A cap is wanted for the outer end of each drone arm. It covers the open tube, takes the first knock when the arm meets a gate or a truck bed, and shows in a bright colour where the arm ends.

Use the arm's axis at the motor's centre line as datum, x outward, z up. The motor bracket's end face is at x = 28 mm. Above the tube the bracket is a column with flat sides 40 mm apart, with an M4 thread in each side at x = 20, z = 30. The 40 mm arm tube sticks out to x = 34. Keep below z = 64, where the motor's flange begins.

No steady load acts on it. It sees sun, chemicals and hosing. The yearly number is 16,000.

Sun and colour point to ASA, which holds both outdoors without paint. The shape is a cup, injection moulded and drawn along the arm.

It is 46 mm wide, 76 mm high and 50 mm long. That covers the tube's end and leaves more than 40 mm of hollow beyond it, so the shell can give before a knock reaches metal. The top is at about z = 43, well clear of the motor flange. The cup's four sides are 2.5 mm thick with 1.5° of draft, and the outer edges are rounded to 5 mm. Two low ribs run along the top and two along the bottom. The end wall is 3.5 mm thick, and its face has a shallow recess, 1.5 mm deep, that leaves 2 mm over the middle.

Two ears reach back along the column's flat sides, each with a 4.5 mm hole for an M4 screw 8 mm behind the end face. Their roots continue into the cup as ribs, so a sideways knock doesn't bend them at the rim. Side pins in the mould form the holes.

CAD program (build123d, mm):

```python
"""End guard. The origin lies on the arm's axis at the bracket's end face, 28 mm outward of the motor's centre line."""

import functools
import math
from build123d import *

CLEAR = {3: 3.4, 4: 4.5, 5: 5.5, 6: 6.6, 8: 8.4}  # ISO 273 holes
BRACKET_HALF = 28
BRACKET_COLUMN = 20
GUARD_SCREW = (20, 30)
GUARD, GUARD_Z = (46, 76, 50), 4
CUT = Mode.SUBTRACT
MIDDLE = [(0, 0)]


def pair(u, v):
    return [(u, v), (-u, v)]


def raised(sketch, a, b, at, axis, draft, edge, mode):
    """Extrudes a sketch, rounds the edges of its far end, and patterns it."""
    plane, way = {"x": (Plane.YZ, 1), "y": (Plane.XZ, -1), "z": (Plane.XY, 1)}[axis]
    toward = plane.z_dir * math.copysign(1, way * (b - a))
    face = plane.offset(way * a).location * sketch.face()
    solid = extrude(face, abs(b - a), toward, mode=Mode.PRIVATE).solid()
    if draft:
        solid = solid.draft([f for f in solid.faces() if abs(f.normal_at().dot(toward)) < 0.5], Plane(face.center(), z_dir=toward), draft)
    if edge:
        solid = solid.fillet(edge, solid.faces().sort_by(Axis((0, 0, 0), toward))[-1].edges())
    add([Pos(plane.x_dir * u + plane.y_dir * v) * solid for u, v in at], mode=mode)


def slab(width, height, radius, a, b, at=MIDDLE, axis="z", draft=0, edge=0, mode=Mode.ADD):
    with BuildSketch(mode=Mode.PRIVATE) as sketch:
        RectangleRounded(width, height, radius) if radius else Rectangle(width, height)
    raised(sketch.sketch, a, b, at, axis, draft, edge, mode)


def boss(d, a, b, at=MIDDLE, axis="z", draft=0, edge=0, mode=Mode.ADD):
    with BuildSketch(mode=Mode.PRIVATE) as sketch:
        Circle(d / 2)
    raised(sketch.sketch, a, b, at, axis, draft, edge, mode)


pocket = functools.partial(slab, mode=CUT)
hole = functools.partial(boss, mode=CUT)
GUARD_RIB = (10, 1.2)  # off the middle, proud

wide, high, long = GUARD
with BuildPart() as guard:
    slab(wide, high, 8, 0, long, [(0, GUARD_Z)], "x", draft=1.5, edge=5)
    slab(4.4, high + 2 * GUARD_RIB[1], 1.6, 0, long - 6, pair(GUARD_RIB[0], GUARD_Z), "x", draft=1.5)  # ribs above and below
    pocket(wide - 5, high - 5, 5.5, 0, long - 3.5, [(0, GUARD_Z)], "x", draft=1.5, edge=2.5)
    pocket(wide - 22, high - 24, 4, long, long - 1.5, [(0, GUARD_Z)], "x", draft=20)
    slab(2.2, 11, 0, 36, 0, pair(BRACKET_COLUMN + 0.55, GUARD_SCREW[1]), "x", draft=0.7)  # the ears' roots
    slab(2.6, 10, 0, 1, -14, pair(BRACKET_COLUMN + 1.25, GUARD_SCREW[1]), "x", draft=0.6)  # ears
    hole(CLEAR[4], -wide, wide, [(GUARD_SCREW[0] - BRACKET_HALF, GUARD_SCREW[1])], "y")

result = guard.part
```
